Fixed base of a bench robot arm, 500 a year. Datum: bench face and vertical J1 axis, x to the rear.

- Bench: four M8 on a 144 mm square; two 6 mm dowels at y = ±79.
- J1 reducer: its output sits at z = 56, with a Ø40 pilot bore and twelve M4 threads on Ø57, open downwards. Its Ø90 housing turns 1 mm higher. A loose Ø40 ring, z = 54 to 56.9, sits in that bore and in the base and centres one on the other. Under it the harness's tube is pressed into the base by a Ø40 flange, z = 49.5 to 54; below that the tube is Ø31.
- Turret: a lip seal runs at radius 77 on z = 117; metal turns above z = 125, and inside radius 70 above z = 64.
- Socket plate: 116 × 96 mm at x = 155, centre z = 51, four M4 at ±53 and ±36. The ends of four more M4 screws stand 1 mm out of its back, at y = −43 and −11, z = 9.5 and 92.5. A 15 mm harness runs from it up the axis.
- Stop: 8 mm thick, x = −69 to −47, foot at z = 25, a 20 × 20 × 12 mm buffer on each flank, tops at z = 58. It takes 4.5 kN sideways at z = 68.

Tilting load is 157 N m. It is rebolted at every hire; weight here does no harm.

Weight is allowed and the feet are bolted down again and again, so I choose cast iron. Sand cores form the drum, the rear box and the passage between them in one piece, with 6 mm drum walls.

The foot is machined first and becomes the datum for the reducer seat and socket face. A deck across the drum carries the reducer; after milling, 9 mm remains under its output. Its screws come from below, so the floor has a Ø122 opening, closed by a recessed lid.

The stop stands in a pocket in a boss under the deck. A 9 mm notch holds the 8 mm foot, and the pocket widens above it so the stop can lean. The top part is 32 mm wide, which is the stop plus both buffers.

The rim is milled down to z = 117 for the seal and ends at z = 123, 2 mm below the turret. The rear hatch is 96 × 74 mm, leaving metal for the plate's four M4 threads.

The model, in FreeCAD:

```python
"""Base."""

import math
import FreeCAD as App
import Part
from FreeCAD import Vector

DRAFT = 1.2
WALL = 6
LEAD = 0.5
SLOPE = math.tan(math.radians(DRAFT))
PITCH = {2: 0.4, 2.5: 0.45, 3: 0.5, 4: 0.7, 5: 0.8, 6: 1, 8: 1.25}
CLEAR = {2: 2.4, 2.5: 2.9, 3: 3.4, 4: 4.5, 5: 5.5, 8: 9}

# hollow strain wave unit with its own crossed roller bearing
UNIT_BODY, UNIT_SHAFT, UNIT_OUT_PCD, UNIT_OUT_N = 90, 35, 57, 12
UNIT_PILOT = UNIT_SHAFT + 5  # the mouth of the shaft seal's bore, on which the next link is centred
SLOT_Y = 26  # half the spacing of the screws that hold the harness's tie bridge
FOOT, FOOT_T, FOOT_BOLT, BOLT_SEAT = 85, 11, 72, 8
FOOT_PIN, FOOT_PINS = 6, [(0, -79), (0, 79)]  # for two dowels in the bench
DRUM_R, RIM_R, RIM_Z, BASE_H = 78, 85, 113, 123
BOX_X0, BOX_X1, BOX_Y, BOX_H, THROAT_Y = 84, 155, 60, 101, 46
BROW_X0, BROW_X1, BROW_H = 126, 144, 113  # the box's top sweeps up to its rear rim
DECK_Z0, DECK_Z1, J1_FACE = 47, 58, 56
ROCKER_X = (-69, -47)
ROCKER_Z = (25, 70)
ROCKER_T = 8
BUFFER, BUFFER_T = 20, 12  # one takes 20 J, the stretched arm at full speed, in 9 degrees and with 4.5 kN on the pin
V_RING_R, V_RING_Z = 77, 117  # the lip that seals J1
SUMP_R, FLOOR_T, FLOOR_LID_D, FLOOR_LID_Z, FLOOR_LID_PCD = 61, 12, 144, 5, 134
BASE_TIE_X = 46
BASE_TIE_Z = 37
HATCH_Y, HATCH_Z0, HATCH_Z1, PANEL_Z = 48, 14, 88, 51
PANEL_SCREWS = [(u, v) for u in (-53, 53) for v in (-36, 36)]
POWER_AT = -27
POWER_SCREWS = [(u, v) for u in (-16, 16) for v in (-41.5, 41.5)]
POWER_HOLES = [(POWER_AT + u, v) for u, v in POWER_SCREWS]
ACCESS_D = 6  # clamping holes in the deck, plugged after milling
X, Y, Z = Vector(1, 0, 0), Vector(0, 1, 0), Vector(0, 0, 1)
CENTRE = [(0, 0)]


def facing(origin, normal, across=X):
    return App.Placement(Vector(*origin), App.Rotation(across, normal.cross(across), normal, "ZXY"))


def offset(plane, distance):
    return plane * App.Placement(Vector(0, 0, distance), App.Rotation())


XY, XZ, YZ = App.Placement(), facing((0, 0, 0), Y * -1), facing((0, 0, 0), X, Y)


def polar(r, angle):
    return r * math.cos(math.radians(angle)), r * math.sin(math.radians(angle))


def bolt_circle(pcd, count, start=0):
    return [polar(pcd / 2, start + 360 * k / count) for k in range(count)]


def loop(corners, inset=0):
    """A wire through the corners (x, y) or (x, y, radius). An inset needs rounded corners in anticlockwise order."""
    points, stops = [Vector(c[0], c[1], 0) for c in corners], []
    for k, corner in enumerate(corners):
        p, r = points[k], corner[2] if len(corner) > 2 else 0
        if not r:
            stops.append((p,))
            continue
        a, b = (points[k - 1] - p).normalize(), (points[(k + 1) % len(points)] - p).normalize()
        half = math.acos(max(-1, a.dot(b))) / 2
        middle = (a + b).normalize()
        centre = p + middle * (r / math.sin(half))
        scale = (r - math.copysign(inset, b.cross(a).z)) / r
        arc = (p + a * (r / math.tan(half)), centre - middle * r, p + b * (r / math.tan(half)))
        stops.append(tuple(centre + (q - centre) * scale for q in arc))
    edges = []
    for stop, following in zip(stops, stops[1:] + stops[:1]):
        if len(stop) == 3:
            edges.append(Part.Arc(*stop).toShape())
        if (stop[-1] - following[0]).Length > 1e-6:
            edges.append(Part.LineSegment(stop[-1], following[0]).toShape())
    return Part.Wire(edges)


def outline(corners):
    """A face through the corners (x, y) or (x, y, radius)."""
    return Part.Face(loop(corners))


def oblong(x0, x1, y0, y1, r=0):
    return [(x0, y0, r), (x1, y0, r), (x1, y1, r), (x0, y1, r)]


def symmetric(half):
    """All corners from the corners (x, y, radius) of the right half."""
    return half + [(-x, y, r) for x, y, r in half[::-1]]


def prism(plane, corners, start, end, edge=0):
    """The outline drawn along the plane's normal, with both ends' edges rounded."""
    solid = outline(corners).extrude(Vector(0, 0, end - start))
    if edge:
        ends = [e for e in solid.Edges if abs(e.Vertexes[0].Z - e.Vertexes[-1].Z) < 1e-6]
        solid = solid.makeFillet(edge, ends)
    return solid.transformed(offset(plane, start).toMatrix())


def drafted(plane, corners, half, edge=0):
    """The outline drawn to both sides of a parting plane, with casting draft."""
    end = loop(corners, half * SLOPE)
    end.translate(Vector(0, 0, half))
    solid = Part.makeLoft([loop(corners), end], True, True)
    if edge:
        solid = solid.makeFillet(edge, [e for e in solid.Edges if all(v.Z > half - 1e-4 for v in e.Vertexes)])
    solid = solid.fuse(solid.mirror(Vector(0, 0, 0), Z)).removeSplitter()
    return solid.transformed(plane.toMatrix())


def spun(corners, plane=XY):
    """A solid of revolution about the plane's normal, from corners (radius, height[, edge radius])."""
    face = outline(corners).transformed(XZ.toMatrix())
    return face.revolve(Vector(0, 0, 0), Z, 360).transformed(plane.toMatrix())


def blended(body, other, radius):
    """Both bodies in one, with a fillet where their surfaces meet."""
    own = Part.makeCompound([e for e in body.Edges + other.Edges if not e.Degenerated])
    both = body.fuse(other).removeSplitter()
    meeting = []
    for e in both.Edges:
        if e.Degenerated:
            continue
        p = e.valueAt(0.6 * e.FirstParameter + 0.4 * e.LastParameter)
        if Part.Vertex(p).distToShape(own)[0] > 1e-4:
            meeting.append(e)
    return both.makeFillet(radius, meeting)


def drill_depth(kind, d, depth):
    """How deep the drill's full diameter goes under a blind thread or pin hole."""
    return depth + (3 * PITCH[d] if kind == "tap" else 1)


def cutters(kind, face, at, d, depth):
    """The metal that round machined features on one face take away: a fitting "seat", a "recess", a drilled "hole", a flat-bottomed "sink", a reamed "pin" hole, a blind "tap" or a "through tap"."""
    r, above = d / 2, 4 if kind in ("recess", "sink") else 0.5
    side = [(r + LEAD, above), (r + LEAD, 0), (r, -LEAD)] if kind == "seat" else [(r, above)]
    floor = [(r, -depth), (0, -depth)]
    if kind in ("tap", "pin"):
        core = r - (PITCH[d] / 2 if kind == "tap" else 0.1)
        drilled = drill_depth(kind, d, depth)
        floor[1:] = [(core, -depth), (core, -drilled), (0, -drilled - core * math.tan(math.radians(20)))]
    tool = spun([(0, above), *side, *floor])
    return [tool.translated(Vector(p[0], p[1], 0)).transformed(face.toMatrix()) for p in at]


def earth_cuts(face, wall):
    """A bare seat and a thread for an earth wire's own screw."""
    return [("earth seat", "sink", offset(face, 1.5), CENTRE, 11, 1.5), ("earth screw", "through tap", face, CENTRE, 4, wall + 0.5)]


FLOOR, DECK, PANEL = facing((0, 0, 0), Z * -1), offset(XY, DECK_Z1), facing((BOX_X1, 0, PANEL_Z), X, Y)
FOOT_BOLTS = [(u * FOOT_BOLT, v * FOOT_BOLT) for u in (-1, 1) for v in (-1, 1)]
TIE_HOLES = [(0, -SLOT_Y), (0, SLOT_Y)]
BASE_TIE, EARTH = facing((BASE_TIE_X, 0, BASE_TIE_Z), Z * -1), facing((0, -44, DECK_Z0), Z * -1)
TUBE_STEP = 6.5
DECK_HOLE = 34
FIXTURE_HOLES = [(x, y) for x in (-20, 20) for y in (-48, 48)]  # the base is screwed to its milling fixture through these, which are then plugged
BASE_CUTS = [("lid recess", "recess", FLOOR, CENTRE, FLOOR_LID_D + 1, FLOOR_LID_Z),
             ("lid screws", "through tap", offset(FLOOR, -FLOOR_LID_Z), bolt_circle(FLOOR_LID_PCD, 4, 45), 4, FLOOR_T - FLOOR_LID_Z),
             ("tie bridge screws", "tap", BASE_TIE, TIE_HOLES, 4, 8),
             *earth_cuts(EARTH, DECK_Z1 - DECK_Z0),
             ("floor bolts", "hole", FLOOR, FOOT_BOLTS, CLEAR[8], FOOT_T + 1),
             ("bench dowels", "pin", FLOOR, FOOT_PINS, FOOT_PIN, 7),
             ("bolt seats", "sink", offset(XY, BOLT_SEAT + 2), FOOT_BOLTS, 18, 2),
             ("J1 output face", "recess", DECK, CENTRE, UNIT_BODY + 2, DECK_Z1 - J1_FACE),
             ("cable tube seat", "seat", offset(XY, J1_FACE), CENTRE, UNIT_PILOT, TUBE_STEP),
             ("J1 output screws", "hole", offset(XY, J1_FACE), bolt_circle(UNIT_OUT_PCD, UNIT_OUT_N), CLEAR[4], J1_FACE - DECK_Z0),
             ("clamping holes", "hole", DECK, FIXTURE_HOLES, ACCESS_D, DECK_Z1 - DECK_Z0),
             ("seal track", "recess", offset(XY, BASE_H), CENTRE, 2 * V_RING_R + 3, BASE_H - V_RING_Z),
             ("room for the socket's screws", "sink", PANEL, POWER_HOLES, 5, 3),
             ("connector plate screws", "tap", PANEL, PANEL_SCREWS, 4, 7)]


def base_body():
    ridge = FOOT * SLOPE
    foot = prism(XY, [(-FOOT, -FOOT, 13), (FOOT, -FOOT, 13), (FOOT + ridge, 0), (FOOT, FOOT, 13), (-FOOT, FOOT, 13), (-FOOT - ridge, 0)], 0, 2 * FOOT_T)
    roof = prism(YZ, [(-2 * FOOT, 0), (2 * FOOT, 0), (2 * FOOT, FOOT_T - ridge), (0, FOOT_T + ridge), (-2 * FOOT, FOOT_T - ridge)], -2 * FOOT, 2 * FOOT)
    drum = spun([(0, 0), (DRUM_R + 4, 0), (DRUM_R + 4, FOOT_T - 1), (DRUM_R, FOOT_T + 5, 6), (DRUM_R, RIM_Z - 5, 5), (RIM_R, RIM_Z, 2), (RIM_R, BASE_H, 3), (0, BASE_H)])
    body = foot.common(roof).fuse(drum).removeSplitter()
    throat = drafted(XZ, oblong(0, BOX_X0 + 20, -10, BOX_H - 4, 4), THROAT_Y, 3)
    body = blended(body, throat, 4)
    box = drafted(XZ, [(BOX_X0, -20, 12), (BOX_X1 + 20, -20, 12), (BOX_X1 + 20, BROW_H, 12), (BROW_X1, BROW_H, 14), (BROW_X0, BOX_H, 20), (BOX_X0, BOX_H, 12)], BOX_Y, 9)
    body = blended(body, box, 4)
    return body.common(Part.makeBox(BOX_X1 + 2 * FOOT, 4 * FOOT, 2 * BASE_H, Vector(-2 * FOOT, -2 * FOOT, 0)))


def base_room():
    r = DRUM_R - WALL
    front, back, top = BOX_X0 + WALL, BOX_X1 - 12, BOX_H - WALL - 1
    room = prism(XZ, [(front, WALL, 6), (back, WALL, 6), (back, BROW_H - WALL - 3, 5), (BROW_X0 + 2, top, 10), (front, top, 6)], WALL - BOX_Y, BOX_Y - WALL, 4)
    room = room.fuse(prism(YZ, oblong(WALL - THROAT_Y, THROAT_Y - WALL, FLOOR_T, BOX_H - 10, 4), 40, BOX_X0 + 20))
    room = room.cut(Part.makeCylinder(DRUM_R, BASE_H - DECK_Z0, Vector(0, 0, DECK_Z0)))
    room = room.fuse(prism(YZ, oblong(-HATCH_Y, HATCH_Y, HATCH_Z0, HATCH_Z1, 4), BOX_X1 - 20, BOX_X1 + 8))
    room = room.fuse(spun([(0, -8), (SUMP_R, -8), (SUMP_R, FLOOR_T), (r, FLOOR_T, 2), (r, DECK_Z0, 3), (DECK_HOLE / 2, DECK_Z0), (DECK_HOLE / 2, DECK_Z1), (r, DECK_Z1, 2.5), (r, BASE_H + 8), (0, BASE_H + 8)]))
    room = room.cut([Part.makeCylinder(5.5, 15, Vector(BASE_TIE_X, y, BASE_TIE_Z)) for _, y in TIE_HOLES])
    foot, floor, wide = ROCKER_Z[0], DECK_Z1 - BUFFER - 2, ROCKER_T / 2 + BUFFER_T  # pocket for the J1 stop, in a boss under the deck
    boss = [(wide + 7, DECK_Z0 + 1, 0), (wide + 7, floor - WALL, 5), (ROCKER_T + 3, foot - WALL, 5)]
    pocket = [(wide, DECK_Z1 + 4, 0), (wide, floor, 1.5), (ROCKER_T, floor, 1.5), (ROCKER_T / 2 + 0.5, foot, 0)]
    room = room.cut(prism(YZ, symmetric(boss), -DRUM_R, ROCKER_X[1] + 3 + WALL))
    room = room.fuse(prism(YZ, symmetric(pocket), ROCKER_X[0] - 1, ROCKER_X[1] + 3))
    return room.removeSplitter()


link = base_body().cut(base_room()).removeSplitter()
for name, kind, face, at, d, depth in BASE_CUTS:
    link = link.cut(cutters(kind, face, at, d, depth)).removeSplitter()

result = link
Part.show(result)
```
